This plate closes the pressure end of a swivel drive with two air cylinders, and carries their adjustable end stops. Datum: the joint face, midway between the bores; y across, z up.

- Body face: y ±26, z -12.5 to +18.5, with 16 mm bores at y ±13, z 0.
- The body has M4 threads at (±22.5, -9), M3 threads at (±16, 14.5), and 3 mm dowels at (0, 0) and (0, 15) that stand out 3.5 mm.
- Stops: M14 x 1.5 sleeves on the bore axes. Each has a lock nut whose O-ring, 16.5 mm across, seals on the outer face.
- Air: two M5 fittings on the edge at y -26, one for each bore, at up to 8 bar. The passages must stay open with the sleeves in.
- Load: 880 N outward on one stop.
- 600 a year.

The plate has to hold two threads, seal two bores and route air past the sleeves. It is milled from flat aluminium bar, 10 mm thick, and anodised. That leaves 7.3 mm of M14 thread behind the seal seats; 880 N puts roughly 6 MPa of shear on it.

Each bore gets an O-ring seat 20 mm across and 1.2 deep, which squeezes a 1.5 mm cord by 20%. A cone inside it leaves air room round the sleeve.

The lower port, at z -2, feeds the near bore. The upper one, at z 10.5, continues as a 3 mm drilling that passes 2 mm above the near sleeve's thread to the far bore, and is plugged at the back. A slanted 1.5 mm hole joins each port's drilling to its cone.

The M4 counterbores are shifted 0.4 mm toward the corners in both directions. They break out of the edges there, but leave a 1.1 mm land round the lock nuts' O-rings.

The model, in build123d:

```python
"""End plate. Its inner face lies at x = 0."""

import math
from build123d import *

EDGE = 0.5  # edge chamfer and lead-in
BREAK = 0.3  # small lead-in
SLIP = 0.02  # locating clearance on a diameter
PITCH = {2: 0.4, 3: 0.5, 4: 0.7, 5: 0.8}  # ISO metric coarse threads
CLEAR = {3: 3.4, 4: 4.5}  # clearance holes
SPOT_D = 6  # counterbore for ISO 4762 M3
GLAND_H = 1.2
DOWEL_D = 3
BODY_W = 52
BODY_UNDER = 12.5
BODY_OVER = 18.5
BODY_CHAMFER = 1.5
BORE_Y = 13
PLATE_T = 10
PLATE_M4, PLATE_M4_SPOT = (22.5, -9), (8.5, 4)  # (y, z); counterbore and its depth
PLATE_M4_OUT = 0.4  # the counterbores lie toward the corners, and leave a land of 1.1 round the lock nuts' O-rings
PLATE_M4_SEAT = (PLATE_M4[0] + PLATE_M4_OUT, PLATE_M4[1] - PLATE_M4_OUT)
PLATE_M3, PLATE_M3_SPOT = (16, 14.5), 3
PLATE_DOWEL_ZS, PLATE_DOWEL_IN = (0, 15), 3.5
PORT_D, PORT_ZS, PORT_TAP = 5, (10.5, -2), 5  # M5 air ports for push-in fittings with 4 mm studs: rear bore, front bore
PORT_THROUGH, CROSS_D, FEED_D, FEED_L = 9, 3, 1.5, 3.8  # air passages
BORE_RING, BORE_RING_SEAT = 17, 20
STOP_D = 14
ON_END = (Align.CENTER, Align.CENTER, Align.MIN)
HANGING = (Align.CENTER, Align.CENTER, Align.MAX)


def both(a, b):
    return [(a, b), (-a, b)]


def outline(points, plane=Plane.XY):
    with BuildSketch(plane) as sketch:
        with BuildLine():
            Polyline(*points, close=True)
        make_face()
    return sketch.sketch


def face_at(origin, normal):
    return Plane(origin, z_dir=normal).location


def drill_depth(d, thread):
    """How deep the core hole of a blind thread goes."""
    return round(thread + 2 * PITCH[d], 1)


def tapped_hole(d, depth):
    Hole(d / 2, depth)
    Hole((d - PITCH[d]) / 2, drill_depth(d, depth))


def chamfered_mouth(d, size=BREAK):
    Cone(d / 2, d / 2 + size, size, align=HANGING, mode=Mode.SUBTRACT)


def reamed_hole(d, depth, lead=BREAK):
    Hole(d / 2, depth)
    chamfered_mouth(d, lead)


def body_section():
    y, low, c = BODY_W / 2, -BODY_UNDER, BODY_CHAMFER
    return [(y - c, low), (y, low + c), (y, BODY_OVER - c), (y - c, BODY_OVER), (c - y, BODY_OVER), (-y, BODY_OVER - c), (-y, low + c), (c - y, low)]


def feed_holes():
    """Start and direction of the two slanted drillings from the end plate's bore seats to its ports."""
    holes = []
    for y, turn in ((BORE_Y, 90), (-BORE_Y, 180 - math.degrees(math.atan2(PORT_ZS[1], PLATE_T)))):
        out = Vector(0, math.cos(math.radians(turn)), math.sin(math.radians(turn)))
        start = Vector(-GLAND_H - (BORE_RING - STOP_D) / 4, y, 0) + out * (BORE_RING + STOP_D) / 4
        holes.append((start, (out - Vector(1, 0, 0)).normalized()))
    return holes


y, mid = BODY_W / 2, -PLATE_T / 2
with BuildPart() as plate:
    extrude(outline(body_section(), Plane.YZ), amount=PLATE_T, dir=(-1, 0, 0))
    chamfer([e for f in plate.faces().filter_by(Axis.X) for e in f.edges()], EDGE)
    # Threads of the stops, O-ring seats and the air room round each sleeve
    with Locations(*[face_at((0, by, 0), (1, 0, 0)) for by in (-BORE_Y, BORE_Y)]):
        Hole(STOP_D / 2)
        Hole(BORE_RING_SEAT / 2, GLAND_H)
        with Locations((0, 0, -GLAND_H)):
            Cone(STOP_D / 2, BORE_RING / 2, (BORE_RING - STOP_D) / 2, align=HANGING, mode=Mode.SUBTRACT)
    for at, d, depth in ((PLATE_M4, CLEAR[4], PLATE_T), (PLATE_M4_SEAT, *PLATE_M4_SPOT), (PLATE_M3, CLEAR[3], PLATE_T), (PLATE_M3, SPOT_D, PLATE_M3_SPOT)):
        with Locations(*[face_at((-PLATE_T, *p), (-1, 0, 0)) for p in both(*at)]):
            Hole(d / 2, depth)
    with Locations(*[face_at((0, 0, z), (1, 0, 0)) for z in PLATE_DOWEL_ZS]):
        reamed_hole(DOWEL_D + SLIP, PLATE_DOWEL_IN + 1)
    with Locations(*[face_at((mid, -y, z), (0, -1, 0)) for z in PORT_ZS]):
        tapped_hole(PORT_D, PORT_TAP)
    # The lower port's core hole runs out into the front stop's thread, which stands under the same air
    with Locations(face_at((mid, -y, PORT_ZS[1]), (0, -1, 0))):
        Hole((PORT_D - PITCH[PORT_D]) / 2, PORT_THROUGH)
    # The upper port crosses to the rear bore, and is plugged at the back
    with Locations(face_at((mid, y, PORT_ZS[0]), (0, 1, 0))):
        tapped_hole(PORT_D, PORT_TAP)
        Hole(CROSS_D / 2)
    with Locations(*[face_at(start - way * EDGE, way) for start, way in feed_holes()]):
        Cylinder(FEED_D / 2, FEED_L + EDGE, align=ON_END, mode=Mode.SUBTRACT)

result = plate.part
```
